Air cylinders move some limbs of a show figure, and each needs an anchor for its rear eye on a 20 mm slotted bar. Five a year are needed. The eye is 12 mm wide with an 8 mm radius and turns on a 5.96 mm pin, 24 mm above the bar's face and square to its slot. The slot is 6 mm wide between lips 1.6 mm thick. An M5 screw comes through the bar and stands 11 mm out of it under the pin. The cylinder's cap, 20 mm across, begins 8 mm from the pin. Some cylinders stand straight out from the bar; one lies along it and leans up to 8° toward it. The force is up to 121 N, either way.

The cylinder that lies along the bar is the hard case. Its cap begins only 8 mm from the pin and tips toward the anchor, so I keep the cheeks to 6.5 mm either side of the pin. The cap's lowest point hangs over the open slot; its rim comes nearest at the cheeks' inner edges, 6.1 mm from the middle and 7.9 mm below the cap's axis. At the full lean only 8 cos 8° - 7.9 sin 8° - 6.5 = about 0.3 mm remains there, so this must be checked when the cylinder is fitted.

The force then acts 24 mm above the bar: 121 x 0.024 = 2.9 N m. Over half the 13 mm foot, the screw sees about 450 N, little for M5. The foot is solid for 12 mm and tapped through, which takes the screw's 11 mm and leaves 4 mm under the eye.

The piece is milled from 6061-T6, 20 mm wide like the bar. A 12.2 mm slot leaves two 3.9 mm cheeks, and the 6 mm hole is reamed through both. Two tabs, 5.9 mm wide and 1.5 mm high, sit between the slot's lips and keep the pin square to the slot.

The part in FreeCAD (millimetres):

```python
"""Small clevis."""

import FreeCAD as App
import Part
from FreeCAD import Vector

X, Y, Z, ORIGIN = Vector(1, 0, 0), Vector(0, 1, 0), Vector(0, 0, 1), Vector(0, 0, 0)
SLOT = 6
M5 = 5
LEAD_IN = 0.4
TAB_W = SLOT - 0.1
TABS = {"Small clevis": (3.5, 6.5, 1.5)}  # pairs that clock a piece in a bar's slots: from and to, beside its screw, and height
BORES = {16: dict(rod=6, eye_w=12)}
PLAY = 0.2
CLEVIS_BASE = 12
CLEVISES = {"Small clevis": (16, 20, 24, 6.5)}  # bore of its cylinder, width, pin height, lug radius


def cross_bore(y, z, diameter, width):
    tools = [Part.makeCylinder(diameter / 2, width, Vector(-width / 2, y, z), X)]
    for side in (1, -1):
        tools.append(Part.makeCone(diameter / 2 + LEAD_IN, diameter / 2 - LEAD_IN, 2 * LEAD_IN,
                                   Vector(side * width / 2, y, z), X * -side))
    return tools


def tab_pair(kind):
    """Two tabs under z = 0, in a row along y."""
    start, end, height = TABS[kind]
    pair = []
    for y in (start, -end):
        tab = Part.makeBox(TAB_W, end - start, height, Vector(-TAB_W / 2, y, -height))
        edges = [e for e in tab.Edges if abs(e.CenterOfMass.z + height) < 1e-6]
        pair.append(tab.makeChamfer(LEAD_IN, edges))
    return pair


def clevis_outline(name, x):
    """Round at the pin, square at the other end, which lies at z = 0."""
    _, _, height, radius = CLEVISES[name]
    low_left, low_right = Vector(x, -radius, 0), Vector(x, radius, 0)
    left, right = Vector(x, -radius, height), Vector(x, radius, height)
    return Part.Face(Part.Wire([
        Part.LineSegment(low_left, low_right).toShape(),
        Part.LineSegment(low_right, right).toShape(),
        Part.Arc(right, Vector(x, 0, height + radius), left).toShape(),
        Part.LineSegment(left, low_left).toShape(),
    ]))


name = "Small clevis"

bore, width, height, _ = CLEVISES[name]
part = clevis_outline(name, -width / 2).extrude(X * width)

# a slot, centred on x, that comes in from the top down to its floor
gap = BORES[bore]["eye_w"] + PLAY
part = part.cut(Part.makeBox(gap, 200, 100, Vector(-gap / 2, -100, CLEVIS_BASE)))

for tool in cross_bore(0, height, BORES[bore]["rod"], width):
    part = part.cut(tool)
part = part.cut(Part.makeCylinder(M5 / 2, CLEVIS_BASE, ORIGIN, Z))

part = part.multiFuse(tab_pair(name)).removeSplitter()

result = part
Part.show(result)
```
